Design the base plate of a small three-axis camera gimbal. The pan motor hangs under it, and it rests on four soft damper balls.

From the pan axis, x forward:
- Dampers at (±27, ±23.5); each neck snaps into a 7 mm hole.
- Motor below: four M2 on a 19 circle at 45°. A ring magnet, 12 across, turns with its shaft and stands 1.5 to 5.5 above the motor's face.
- A sensor board with its insulating film, 1.5 thick together, lies on your plate under the same screws. Its top must be level with the magnet's middle.
- The motor's leads come up at (0, 11.3) in an insulating sleeve 6.4 across.
- M2 pillars at (±18, ±11.5) carry a circuit board and its cover, 47 × 35.
- Fixed posts, 4 across, pass at (±12.5, ±30). Leave them 4 mm for sway.

Full climb loads it with 15 N. 300 a year.

The magnet's middle lies 3.5 above the motor, and board and film take 1.5, so the plate is 2 mm thick. Aluminium 5052-H32 keeps it stiff at that thickness and also takes heat from the motor. It is cut by laser, as every feature goes straight through.

A rectangle of 56 × 40 carries the cover. Four lobes, 14 wide, reach out to the dampers and leave 3.5 mm of metal round their holes. The shape stays about 5 mm clear of the fixed posts.

Each damper takes 3.75 N, about 26 mm out from the motor's screws: 98 N mm on a lobe of 14 × 2² / 6 = 9.3 mm³ gives 11 MPa.

The middle hole is 13, so the magnet turns with 0.5 mm round it. The lead hole is 6.6 for the sleeve, which keeps the wires off the cut edge. All M2 holes are 2.3.

The part in build123d (millimetres):

```python
"""Upper damper plate."""

import math
from build123d import *

CLEAR = {1.6: 1.9, 2: 2.3, 2.5: 2.8, 3: 3.3}  # clearance holes
DAMPER_PITCH = (54, 47)
DAMPER_D = 14
DAMPER_NECK = 7
BASE_T = 2
COVER_SIZE = (47, 35, 18)
GIMBAL_PITCH = (36, 23)
STATOR_PCD = 19
DRIVE_LEAD = 11.3
LEAD_HOLE = 5
DRIVE_SEAT = 2
ANGLE_BOARD_BORE = 13
LINER_D = 6.4  # nylon liner where the pan motor's leads pass the plate
ADD = Mode.ADD
CUT = Mode.SUBTRACT
CENTRE = [(0, 0)]


def grid(dx, dy, x=0):
    return [(x + i * dx / 2, j * dy / 2) for i in (1, -1) for j in (1, -1)]


def polar(r, angle):
    return r * math.cos(math.radians(angle)), r * math.sin(math.radians(angle))


def circle_of(pcd, count=4, start=45):
    return [polar(pcd / 2, start + 360 * k / count) for k in range(count)]


def boss(d, z0, z1, at=CENTRE, on=Plane.XY, mode=ADD):
    with Locations(*[on.location * Pos(x, y, (z0 + z1) / 2) for x, y in at]):
        Cylinder(d / 2, abs(z1 - z0), mode=mode)


def bore(d, z0, z1, at=CENTRE, on=Plane.XY):
    boss(d, z0, z1, at, on, CUT)


def lobes(ends, width):
    """Arms from the centre to each of the ends."""
    with BuildSketch() as arms:
        for x, y in ends:
            SlotCenterPoint((x / 2, y / 2), (x, y), width)
    return arms.sketch


def drive_seat(on):
    """Holes for a gimbal motor's stator, which lies under the plane: shaft, screws and leads."""
    bore(ANGLE_BOARD_BORE, 0, DRIVE_SEAT, on=on)
    bore(CLEAR[2], 0, DRIVE_SEAT, circle_of(STATOR_PCD), on)
    bore(LEAD_HOLE, 0, DRIVE_SEAT, [(0, DRIVE_LEAD)], on)


with BuildPart() as plate:
    with BuildSketch():
        RectangleRounded(COVER_SIZE[0] + 9, COVER_SIZE[1] + 5, 4)
        add(lobes(grid(*DAMPER_PITCH), DAMPER_D))
    extrude(amount=BASE_T)
    bore(DAMPER_NECK, 0, BASE_T, grid(*DAMPER_PITCH))
    bore(CLEAR[2], 0, BASE_T, grid(*GIMBAL_PITCH))
    drive_seat(Plane.XY)
    bore(LINER_D + 0.2, 0, BASE_T, [(0, DRIVE_LEAD)])

result = plate.part
```
